Please design the outside pull for the right-hand glass door of a sauna. A user, perhaps with wet hands, hooks fingers behind it and pulls the door open.

Datum: the glass's outer face, at the door's free edge, 1026 mm above the floor; x runs toward the hinges, y down, z outward.

- The glass has two 12 mm holes, at x = 27, y = 68 and x = 57, y = 50. Through each, a 4 mm wood screw comes from the inner handle and ends at z = 27.
- A plastic strip covers the glass's edge to x = 10, and is about 1 mm thick.
- The other door's edge is at x = -6, with a matching pull beside it, so stay beyond x = 0.

Opening takes 25 N. Allow for 200 N when somebody steadies himself on it. The two pulls should look like one shape when the doors are shut. 1,000 a year.

Wet fingers need an edge to hook behind, so the handle is a broad cheek on a smaller spacer. Both are cut in one piece of spruce on the router: first the spacer's side, then, turned over, the cheek's edge, which is rounded by 2 mm.

The cheek is a quarter disc of 90 mm radius and 15 mm thick, with its square corner at x = 7. Beside its mirror image it reads as a half disc. The spacer is 20 mm thick and set in by 10 mm all round, which gives the fingers their hold. It starts at x = 17, 7 mm clear of the edge strip.

The screws arrive from behind, so the face stays whole. Their 2.8 mm pilots are 28 mm deep in 35 mm of wood. With 27 mm of thread, each should hold about 1 kN in spruce. The worst pull is at the cheek's square corner, where it tips the handle about the spacer's round edge. The corner is 80 mm from that edge and the line of the screws only 11.4 mm, so 200 N there puts 200 × 80 / 11.4 = 1,400 N on the two, or 0.7 kN on each. They hold, but with little to spare.

CAD program (CadQuery, mm):

```python
"""Right outer handle.

The origin is the cheek's square corner, on the glass at the brief's x = 7.
The brief's x is reversed here: the handle runs toward -x, to the hinges.
"""

import math

import cadquery as cq

PILOT = {3: 2.1, 3.5: 2.5, 4: 2.8}  # by the screw's size
HANDLE_R = 90
CHEEK_T = 15
SPACER_T = 20
SPACER_IN = 10
HANDLE_HOLES = ((20, 68), (50, 50))
HANDLE_PILOT = 28


def quarter_round(r, inset, z, t):
    """The part of a disc of radius r with x and y beyond the inset."""
    end = math.sqrt(r**2 - inset**2)
    mid = r / math.sqrt(2)
    return (
        cq.Workplane("XY", origin=(0, 0, z))
        .moveTo(inset, inset)
        .lineTo(end, inset)
        .threePointArc((mid, mid), (inset, end))
        .close()
        .extrude(t)
    )


def handle_block():
    """A quarter-round cheek on a smaller spacer: x runs across the door, y down."""
    spacer = quarter_round(HANDLE_R - SPACER_IN, SPACER_IN, 0, SPACER_T)
    cheek = quarter_round(HANDLE_R, 0, SPACER_T, CHEEK_T).faces(">Z").edges().fillet(2)
    return spacer.union(cheek)


def make_left_outer_handle():
    pilots = (
        cq.Workplane("XY")
        .pushPoints(HANDLE_HOLES)
        .circle(PILOT[4] / 2)
        .extrude(HANDLE_PILOT)
    )
    return handle_block().cut(pilots)


result = make_left_outer_handle().mirror("YZ")
```
